We need the input arm of a steering crank that gives way when a small radio-controlled truck hits a kerb, and springs back by itself. 5,000 a year, outdoors in wet and grit.

Heights are from the underside of the nylon crank's own arm. The crank has a round tube, 9.0 mm at height 0 and narrowing upward by 1° a side. Round it is a 14.4 mm collar with four ramps, each running through 90° between heights 1.0 and 7.6, with the crests cut off at 7.2. A coil spring, 11.4 inside and 14.2 outside, presses your part down with 45 N. It stands between height 9.5 and a nut at 23.7. The servo's ball link sits at height 14.5, 19 mm from the axis and 90° clockwise from the crank's arm, on a 2.9 mm thread-forming screw that reaches 6 mm down. The crank's arm carries the tie rod's ball link, 22 mm from the axis: its eye is 10 mm across and reaches height 11.0 when level, and the head of its screw is 5.5 mm across, from 13.0 to 15.4.

Normal steering takes 0.16 N m. Forced from lock to lock, the part turns 76° on the crank and sees 0.6 N m.

The part must slide on nylon ramps under load and still return, so I mould it in acetal, which runs well on nylon. Its underside repeats the four ramps. At their mean radius of 5.9 mm they rise at 35°: 45 N x 5.9 x tan 35° holds 0.19 N m even without friction, above the 0.16 of steering, and the slope is steep enough to slide back.

Forced through 76° the arm lifts 6.6 x 76 / 90 = 5.6 mm. An 8 mm sleeve above the spring seat keeps it from cocking, and still leaves 0.6 mm under the nut. At 11.1 mm across, the sleeve also centres the spring. The bore follows the tube's taper with 0.15 mm of play.

The arm is 3.2 mm thick and about 8 mm wide where it leaves the collar. The link pulls with 0.6 / 0.019 = 32 N, which bends it there to about 11 MPa; the ball's centre is 10 mm above the arm's middle there, so the pull also twists it, to about 15 MPa. A boss lifts the ball to its height, and the screw's pilot runs right through. The mould parts at the spring seat.

A level arm can't turn the full 76° toward the crank's arm. At about 67° it has lifted 4.9 mm, which puts its underside at height 11.2: its end passes only 0.2 mm above the tie rod's eye, and strikes it if the eye tilts by 3° on its ball. At about 74° it lies between heights 11.7 and 14.9, and its end strikes the head of the tie rod's screw in any case. So my arm steps up beyond 12 mm from the axis, and runs there from height 10.5 to 13.7: at 74°, where it comes over the head of the tie rod's screw, it then clears that by 0.5 mm. A boss 5 mm across, from the raised underside down to height 8.3, keeps the full grip of the servo link's screw; at 76° it passes 0.6 mm beside that head. The riser is 3.1 mm thick and stands 1.7 mm outside the spring; the pull twists it to about 14 MPa. There the mould's parting steps up by 1 mm, to the raised underside.

The model, in FreeCAD:

```python
"""Saver arm. The underside of the crank's arm, height 0 in the brief, is at Z = 41 here; the crank's arm points along +X."""

from math import cos, hypot, radians, sin, tan

import FreeCAD as App
import Part
from FreeCAD import Vector

DRAFT, PIN_DRAFT = 0.7, 0.55  # upright walls and cored holes lean
PILOT = 2.3  # for 2.9 thread-forming screws
DECK_Z = 68
CRANK_Z = 41
CRANK_TUBE = 8
CAM_Z = 42
SAVER_Z = 50.5
SAVER_ARM = 19


def outline(points):
    """A closed wire through (point, corner radius) pairs."""
    corners = []
    for i, (p, r) in enumerate(points):
        if not r:
            corners.append((p, None, p))
            continue
        a = (points[i - 1][0] - p).normalize()
        b = (points[(i + 1) % len(points)][0] - p).normalize()
        half = a.getAngle(b) / 2
        start, end = p + a * (r / tan(half)), p + b * (r / tan(half))
        middle = p + (a + b).normalize() * (r / sin(half) - r)
        corners.append((start, Part.Arc(start, middle, end).toShape(), end))
    edges = []
    for i, (start, arc, end) in enumerate(corners):
        if arc:
            edges.append(arc)
        edges.append(Part.LineSegment(end, corners[(i + 1) % len(corners)][0]).toShape())
    return Part.Wire(edges)


def boss(centre, d, z0, z1, angle=DRAFT):
    """A round boss, or a cored hole, d across at z0 and narrowing toward z1."""
    height = abs(z1 - z0)
    return Part.makeCone(d / 2, d / 2 - height * tan(radians(angle)), height,
                         Vector(centre[0], centre[1], z0), Vector(0, 0, 1 if z1 > z0 else -1))


def cored(centre, d, z0, z1):
    """A deep hole of the mean diameter d, whose core pin draws out at z0."""
    return boss(centre, d + abs(z1 - z0) * tan(radians(PIN_DRAFT)), z0, z1, PIN_DRAFT)


CAM_RISE, CAM_LAND, SAVER_HUB, SAVER_SLEEVE, SAVER_THICK, SAVER_BOSS = 6.6, 0.4, 14.4, (11.1, 8), 3.2, 5
SAVER_STEP, SAVER_RISER, SAVER_GRIP = 1, (8.8, 12), 6.2  # past its riser the arm runs above the spring seat, to clear the tie rod's screw when forced


def cam_ramps(level):
    """What lies between a level and the servo saver's four helical ramps. Each rises through a quarter turn, more than the crank can be forced."""
    sections = []
    for k in range(7):
        c, s = cos(radians(15 * k)), sin(radians(15 * k))
        z = CAM_Z + CAM_RISE * (1 - k / 6)
        sections.append(Part.makePolygon([
            Vector(3 * c, 3 * s, level), Vector(SAVER_HUB * c, SAVER_HUB * s, level),
            Vector(SAVER_HUB * c, SAVER_HUB * s, z), Vector(3 * c, 3 * s, z),
            Vector(3 * c, 3 * s, level)]))
    ramp = Part.makeLoft(sections, True, False)
    ramps = ramp.fuse(ramp.mirror(Vector(0, 0, 0), Vector(0, 1, 0)))
    return ramps.fuse(ramps.mirror(Vector(0, 0, 0), Vector(1, 0, 0)))


def plan(z):
    """The arm's outline at height z; its walls lean in above and below the middle of the step."""
    lean = abs(z - SAVER_Z - SAVER_STEP / 2) * tan(radians(DRAFT))
    slope = (4.2 - 3.5) / (SAVER_ARM + 3.6)
    tip = lean - SAVER_ARM - 3.6
    root_x = 4.2 - lean * hypot(1, slope)
    tip_x = root_x + slope * tip
    return outline([(Vector(-root_x, 0, z), 0), (Vector(-tip_x, tip, z), 3.3 - lean),
                    (Vector(tip_x, tip, z), 3.3 - lean), (Vector(root_x, 0, z), 0)])


below, bore = cam_ramps(CRANK_Z), CRANK_TUBE + 1.15
under, ball = SAVER_Z + SAVER_STEP, SAVER_Z + SAVER_BOSS
top, foot = under + SAVER_THICK, ball - SAVER_GRIP
side = outline([(Vector(-5, y, z), r) for y, z, r in [
    (1, CRANK_Z, 0), (0.6 - SAVER_RISER[1], CRANK_Z, 0), (-SAVER_RISER[1], under, 1), (-25, under, 0),
    (-25, DECK_Z, 0), (-SAVER_RISER[0] - 1, DECK_Z, 0), (-SAVER_RISER[0], SAVER_Z, 1), (1, SAVER_Z, 0)]])

lower, upper = [Part.makeLoft([plan(SAVER_Z + SAVER_STEP / 2), plan(z)], True, True)
                for z in (SAVER_Z - SAVER_THICK, top)]
arm = lower.fuse(upper).removeSplitter()
arm = arm.common(Part.Face(side).extrude(Vector(10, 0, 0)))  # leaves the stepped arm
arm = arm.fuse(boss((0, 0), SAVER_HUB, SAVER_Z, CAM_Z + CAM_LAND)).removeSplitter()
arm = arm.fuse(boss((0, 0), SAVER_SLEEVE[0], SAVER_Z, SAVER_Z + SAVER_SLEEVE[1])).removeSplitter()  # a long, close sleeve keeps it from cocking
arm = arm.cut(below)
arm = arm.cut(boss((0, 0), bore, CRANK_Z, SAVER_Z + SAVER_SLEEVE[1], 1))
arm = arm.fuse(boss((0, -SAVER_ARM), 6.4, top, ball)).removeSplitter()
arm = arm.fuse(boss((0, -SAVER_ARM), 5, under, foot)).removeSplitter()  # slim, to pass beside the head of the tie rod's screw
for z in (ball, foot):
    arm = arm.cut(cored((0, -SAVER_ARM), PILOT, z, under))

result = arm.removeSplitter()
Part.show(result)
```
